- The deck over the battery end of a transfer cart, 20 a year.
- Datum: the cart's centreline and the outer edge of the tail. The deck covers 4000 mm across and 1135 mm inward, up to the trough of a load beam.
- Below it are a bulkhead along the inner edge, an end plate 10 to 20 mm in from the outer edge, two bay walls 806 mm either side of the centreline and the side girders at 1914 mm. All are welded to it.
- Between the bay walls, nothing supports it over 1103 mm from bulkhead to end plate.
- Load: 5 kN on any 300 mm square. People walk on it.
- The shop's cutting table takes 3000 x 1500 mm.

The field over the battery decides the thickness. Treated as a 300 mm strip on two supports, 5 kN in the middle of 1103 mm makes 1.38 kN m. At 15 mm the strip has 11.25 cm³, so the stress is 123 N/mm². At 10 mm the same sum gives 276, above the yield of S235. The real plate also spreads load sideways, so 10 might hold, but 15 leaves room in hand.

I use one piece, 4000 x 1135, with no seam over the battery. It is too long for the cutting table, so it is sawn from wide flat stock; a plain rectangle asks for nothing more. It has no holes: everything below is welded to its underside, and the top has nothing to trip over. But smooth plate, bare or painted, is slippery when wet or oily, so the whole top, 4000 x 1135, gets a non-slip paint with grit in it. That goes on after the deck is welded down, as the heat would burn it. The plate weighs 535 kg and goes on by crane.

The part in build123d (millimetres):

```python
"""Tail deck. x runs across the cart, y along it; the origin is in the middle of the underside, on the cart's centreline and 567.5 inward from the tail's outer edge."""

from build123d import *

LENGTH, WIDTH, DECK_T = 9800, 4000, 15
BEAM_YS = (-2675, 3550)
TROUGH_W = 430
DECK_FIELDS = [(-LENGTH / 2, BEAM_YS[0] - TROUGH_W / 2, 2), (BEAM_YS[0] + TROUGH_W / 2, BEAM_YS[1] - TROUGH_W / 2, 5), (BEAM_YS[1] + TROUGH_W / 2, LENGTH / 2, 1)]  # from, to, strips; wide flats, butt-welded and ground flush
UP = (Align.CENTER, Align.CENTER, Align.MIN)


def flat_bar(length, width, t):
    with BuildPart() as bar:
        Box(length, width, t, align=UP)
    return bar.part


def deck_strip(start, end, strips):
    return flat_bar(WIDTH, (end - start) / strips, DECK_T)


result = deck_strip(*DECK_FIELDS[2])  # after welding, the whole top gets non-slip paint with grit
```
